The middle part of a demolition robot's arm is a welded box. This part is its side; two make one box, 104 mm apart inside. 300 a year.

Datum: shoulder pin, x along the arm, y up.
- 40 mm pins at (0, 0) and (1152, 0).
- 30 mm pins at (290, −80) for the lifting cylinder and (458, −94) for the next arm's cylinder. Each pushes up to 56 kN on the pair.
- Top web: 5 mm thick, y = 28 to 33, x = 60 to 1094. Bottom web: 5 mm thick, y = −51 to −46, x = 165 to 1050, its ends bent up to the top web.
- Rings may be welded round the pins.
- A hose bracket needs two M8 threads at (815, −6) and (815, −34).
- With the lifting cylinder stalled, the box carries 15 kN m at x = 290, falling evenly to zero at the shoulder.
- Rubble strikes it.

The side works as the web of a beam and as the lug for four pins, so I cut both from one plate: 8 mm S355, laser-cut flat.

The critical section is just before x = 165, where the bottom web hasn't begun. There the moment is 15 × 165 / 290 = 8.5 kN m. Two plates about 102 mm deep and the top web give 2.16 × 10⁶ mm⁴, so the lower edge sees 8.5 × 10⁶ × 61.5 / 2.16 × 10⁶ = about 240 MPa, against a yield of 355.

The top edge is straight at y = 38 and the belly lies at −56, so each web has a 5 mm land for its fillet weld. Round the two cylinder pins the edge swells to lugs of 34 mm radius. Curves of 120 and 200 mm blend them in, without a notch where the stress is high.

The pin holes are bored in line only after the box is welded. The program shows them finished, at 30 and 40 mm; the laser cuts them at 28 and 38, to leave metal for the boring bar. The M8 holes are tapped in the plate.

CAD program (CadQuery, mm):

```python
"""Arm 2 side."""

import math
import cadquery as cq


def eye(centre, r):
    """In an outline: an arc of radius r about centre; a negative r is hollow."""
    return (*centre, r, "eye")


PIN = 30
MAIN_PIN = 40
ARM2_L = 1152
ARM2_LIFT = (290, -80)
ARM3_RAM_BASE = (458, -94)
ARM2_T = 8
ARM2_TOP = 38
ARM2_BELLY = -56
ARM2_SIDE = [eye((0, 0), ARM2_TOP), (170, -62, 200), eye(ARM2_LIFT, 34), (374, -86, 120), eye(ARM3_RAM_BASE, 34), (580, ARM2_BELLY, 120),
             (1124, ARM2_BELLY, 40), eye((ARM2_L, 0), 46), (1120, ARM2_TOP, 20)]
BULKHEAD_SCREWS = [(815, -6), (815, -34)]


def outline(points):
    """A closed wire from rounded corners (x, y, r) and eyes, which go anticlockwise."""
    count, spots = len(points), [cq.Vector(*p[:2]) for p in points]
    radii, runs = [p[2] if len(p) == 4 else 0 for p in points], []
    for k in range(count):
        following = (k + 1) % count
        step = spots[following] - spots[k]
        angle = math.atan2(step.y, step.x) - math.acos((radii[k] - radii[following]) / step.Length)
        out = cq.Vector(math.cos(angle), math.sin(angle))
        runs.append([spots[k] + out * radii[k], spots[following] + out * radii[following], out])
    for k, p in enumerate(points):
        if len(p) == 3:
            before, after = runs[k - 1], runs[k]
            back = p[2] * math.tan(before[2].getAngle(after[2]) / 2)
            before[1] -= cq.Vector(-before[2].y, before[2].x) * back
            after[0] += cq.Vector(-after[2].y, after[2].x) * back

    wire = cq.Workplane("XY").moveTo(runs[0][0].x, runs[0][0].y)
    for k, (_, end, _) in enumerate(runs):
        arc_end = runs[(k + 1) % count][0]
        wire = wire.lineTo(end.x, end.y).tangentArcPoint((arc_end.x, arc_end.y), relative=False)
    return wire.close()


result = (
    outline(ARM2_SIDE)
    .pushPoints([(0, 0), (ARM2_L, 0)])
    .circle(MAIN_PIN / 2)
    .pushPoints([ARM2_LIFT, ARM3_RAM_BASE])
    .circle(PIN / 2)
    .pushPoints(BULKHEAD_SCREWS)
    .circle(8 / 2)
    .extrude(ARM2_T)
)
```
